- Runs across three poles; when anything turns it, the breaker trips. Datum: its axis at the middle pole; forward is toward the latch (mm).
- Turns in 6.1 slots in two steel plates, inner faces at x ±14.4.
- At x 0 and ±35: a screw tip pushes forward 12.5 above the axis. A 2 thick armature is riveted (2.5) in front, 7 below; its top edge is 3 below. Magnet arms behind leave 14 between them.
- Middle pole: a steel sear, 8 x 1, lies on the armature under the same rivet and takes 23 N toward the axis. A spring, 5 inside, pushes back 12.5 above.
- Test button and shunt release press down 17.5 forward, at x -46.2 and 46.2.
- Turning it takes up to 90 N·mm.
- Poles at 800 V insulation; heaters at 110 °C nearby.
- 100,000 a year.

The bar links three poles at different voltages, so it must insulate, and it must stay straight near hot copper. Glass polyester does both. It is injection moulded and parted through the paddles, so paddles and fingers draw without side cores.

The shaft is 5.9 in diameter and 96 long. From an outer pole to the sear, 90 N·mm over 35 twists it by 90 x 35 / (4,500 x 119) = 0.006 rad, or 0.3 degrees. That costs under 0.1 of the screw's movement.

Each pole has a paddle 10 wide and 3 thick, which passes between the magnet's arms. It takes the armature below and the screw above. A square shoulder over the armature keeps it from turning on its single rivet.

In the middle, a 1 deep groove, 8.2 wide, backs the sear and keeps it straight. A pip centres the spring. Collars run 0.2 inside the steel plates and hold the bar endways.

CAD program (build123d, mm):

```python
"""Trip bar."""

from build123d import *

PITCH = 35
POLES, SIDES = (-PITCH, 0, PITCH), (-1, 1)
DRAFT = 0.5
BUTTON_Y = -17.5
ADJUSTER_Z = 58.5
ARMATURE_T = 2
TRIP = Vector(-35, 46)
SEAR_W = 8
SEAR_T = 1
TRIP_D = 6
FRAME_X = 14.4
PADDLE_T = 3
ARMATURE_RIVET = -7
STEM_X = -46.2
CUT = Mode.SUBTRACT

with BuildPart() as bar:
    with BuildSketch(Plane.YZ):
        Circle(TRIP_D / 2 - 0.05)
    extrude(amount=1.8 - STEM_X, both=True)
    with BuildSketch(Plane.XZ):  # paddles for the armatures below and the screw tips above
        with Locations([(x, 2.5) for x in POLES]):
            RectangleRounded(10, 27, 1.5)
    extrude(amount=PADDLE_T / 2, both=True)
    with GridLocations(PITCH, 0, 3, 1):
        Box(10, TRIP_D, TRIP_D / 2, align=(Align.CENTER, Align.CENTER, Align.MAX))
    with BuildSketch():  # collars inside the frame
        with GridLocations(2 * FRAME_X - 2, 0, 2, 1):
            Trapezoid(1.8, 4.5, 88, align=(Align.CENTER, Align.MIN))
    revolve(axis=Axis.X)
    with BuildSketch(Plane.XZ):  # the seat that backs the sear and keeps it straight
        with Locations((0, -1)):
            Rectangle(SEAR_W + 3, 4)
    extrude(amount=-PADDLE_T / 2 - ARMATURE_T - SEAR_T)
    with Locations((0, PADDLE_T / 2 + ARMATURE_T, 0)):
        Box(SEAR_W + 0.2, TRIP_D, TRIP_D, align=(Align.CENTER, Align.MIN, Align.CENTER), mode=CUT)
    with BuildSketch(Plane.XZ):  # fingers under the test button and under a shunt release
        with Locations([(i * STEM_X, -2.5) for i in SIDES]):
            Rectangle(3.4, 3)
    extrude(amount=TRIP.X - BUTTON_Y - 2, taper=DRAFT)
    with BuildSketch(Plane.XZ):  # the pip in the latch spring
        with Locations((0, ADJUSTER_Z - TRIP.Y)):
            Circle(2.2)
    extrude(amount=-PADDLE_T / 2 - 2.2, taper=3)
    with Locations(Plane.XZ), Locations([(x, ARMATURE_RIVET) for x in POLES]):
        Hole(1.3)

result = bar.part
```
